Plastic hull shells are screwed to a titanium side rail, in places where nobody can reach behind it. This part holds the threads there.

Measure from the middle of a screw pair as fitted, positive toward the shell's fixed end. Two M4 screws, one from the upper and one from the lower shell, come through the 5 mm rail 9.5 mm above and below this point. The shells move along the rail with heat and pressure, by +8 and −3 mm, and the threads must travel with them. The rail has two M3 threaded holes on its centre line, at −2.5 and +7.5 mm, for whatever keeps the part captive.

The rail is 34 mm wide. At worst a bracket ends at +25 mm. A screw carries up to 220 N sideways in a crane snatch. All of it is under seawater. Fifty-six a year, 28 a vehicle.

The threads must slide 11 mm without turning or dropping off. A flat plate does this with a single slot along the rail, which runs on two shoulder screws in the rail's M3 holes. Their shoulders are 4 mm thick and the slot is 4.3 mm wide. Since they stand 10 mm apart, they also stop the plate turning when a screw is driven blind. The slot is 21 mm between its end centres: 10 for the screws' spacing and 11 for travel.

The plate is 32 mm long, so at +8 mm its end reaches 24 mm, 1 mm short of the bracket. At 30 mm wide it hides behind the rail.

It is cut by laser from 3 mm titanium grade 2, like the rail, then drilled and tapped in a jig. Three millimetres give an M4 screw about four turns, enough for screws that are only snug.

The part in FreeCAD (millimetres):

```python
"""Nut plate."""

import FreeCAD as App
import Part
from FreeCAD import Vector

SLIDE = 8
GROW = 3
SHEET = 3
SHELL_SCREW_Z = 9.5
NUT_PLATE = (32, 30)
GUIDE_PITCH = 10
GUIDE_SHOULDER = (4, SHEET + 0.15)


def slot(pitch, width, depth):
    """Slot along x, centred on the origin, from 1 above z = 0 to 1 below the depth."""
    x, r, z = pitch / 2, width / 2, -depth - 1
    wire = Part.Wire([
        Part.LineSegment(Vector(-x, -r, z), Vector(x, -r, z)).toShape(),
        Part.Arc(Vector(x, -r, z), Vector(x + r, 0, z), Vector(x, r, z)).toShape(),
        Part.LineSegment(Vector(x, r, z), Vector(-x, r, z)).toShape(),
        Part.Arc(Vector(-x, r, z), Vector(-x - r, 0, z), Vector(-x, -r, z)).toShape(),
    ])
    return Part.Face(wire).extrude(Vector(0, 0, depth + 2))


def nut_plate_holes():
    return [Part.makeCylinder(4 / 2, SHEET + 2, Vector(0, y, -SHEET - 1)) for y in (SHELL_SCREW_Z, -SHELL_SCREW_Z)]


def make_nut_plate():
    """It slides behind a rail, captive on two shoulder screws. The shells' two screws are only snug, and set with thread-locker."""
    length, width = NUT_PLATE
    plate = Part.makeBox(length, width, SHEET, Vector(-length / 2, -width / 2, -SHEET))
    corners = [e for e in plate.Edges if abs(e.CenterOfMass.z + SHEET / 2) < 1e-6]
    plate = plate.makeFillet(8, corners)
    plate = plate.cut(slot(GUIDE_PITCH + SLIDE + GROW, GUIDE_SHOULDER[0] + 0.3, SHEET))
    for hole in nut_plate_holes():
        plate = plate.cut(hole)
    return plate


result = make_nut_plate()
Part.show(result)
```
